The lift cylinder of a glass lifter stands on a 35 mm pin between two upright chassis plates. We need the piece that carries each end of that pin and keeps the cylinder central.

Measure from the middle plane. The cylinder's eye reaches 25 mm to each side, and the plates' inner faces stand at 50.95 mm. The plates are 19 mm thick. Their own holes are 36 mm, so they only let the pin through. The chassis floor lies 58 mm below the pin's axis.

At the relief valve's 200 bar the 80 mm cylinder pushes 100 kN, half on each side. It rocks a few degrees as the boom lifts, on a bush in its own eye; a flag keeps the pin from turning. The place is under a hood, with some damp and dirt. We need 400 a year.

Each side has to take 50 kN from the pin and hand it to a plate that the pin does not touch. A plain ring welded to the plate's inner face does both that and the centring.

It is turned from thick S355 tube, which welds well to the chassis and leaves little to bore out. The length is 25.45 mm, so 0.5 mm stays free beside the eye. The bore is 35.2 mm, 0.2 over the pin. Less its lead-ins, it bears over about 24 mm: 50,000 / (35 × 24) = 60 MPa, which is low for this steel under a pin that does not turn.

The outside is 69.85 mm. That gives a 17 mm wall and some 219 mm of weld round the rim. It leaves only 23 mm above the floor, too little for a torch at 45° under a ring 25 mm long, so each ring is welded to its plate before the plate goes onto the floor. A mandrel through both rings then keeps them in line while the plates are welded down. Both ends of the bore have 0.8 mm lead-ins, so the pin finds its way in from the side.

CAD program (build123d, mm):

```python
"""Foot boss. The pin's axis is z; z = 0 lies on the plate's inner face, and z runs toward the middle plane."""

from build123d import *

T19 = 19.05
INCH = 25.4
PIN_PLAY = 0.2
SPINE_HALF = 70
SPINE_IN = SPINE_HALF - T19
PIN_BOSS_D = 2.75 * INCH
LIFT_EYE_W = 50


def outline(*corners):
    """A closed outline through corners (x, y) or (x, y, radius)."""
    points = [corner[:2] for corner in corners]
    if sum(a[0] * b[1] - b[0] * a[1] for a, b in zip(points, points[1:] + points[:1])) < 0:
        points.reverse()
    with BuildSketch() as shape:
        Polygon(*points, align=None)
        for x, y, radius in (corner for corner in corners if len(corner) == 3):
            fillet(shape.vertices().sort_by_distance((x, y, 0))[0], radius)
    return shape.sketch


def turned_piece(*profile):
    """A round piece about z, from its half section (diameter, z) or (diameter, z, fillet)."""
    with BuildPart() as piece:
        revolve(Plane.XZ * outline(*[(diameter / 2, *rest) for diameter, *rest in profile]), axis=Axis.Z)
    return piece.part


outside = PIN_BOSS_D
bore = 35 + PIN_PLAY
length = SPINE_IN - LIFT_EYE_W / 2 - 0.5
seat = 0
seat_depths = (0, 0)

mouth = seat or bore
steps = [(seat, length - seat_depths[1]), (bore, length - seat_depths[1]), (bore, seat_depths[0]), (seat, seat_depths[0])] if seat else []

result = turned_piece((mouth + 1.6, 0), (outside - 1, 0), (outside, 0.5), (outside, length - 0.5), (outside - 1, length), (mouth + 1.6, length), (mouth, length - 0.8), *steps, (mouth, 0.8))
```
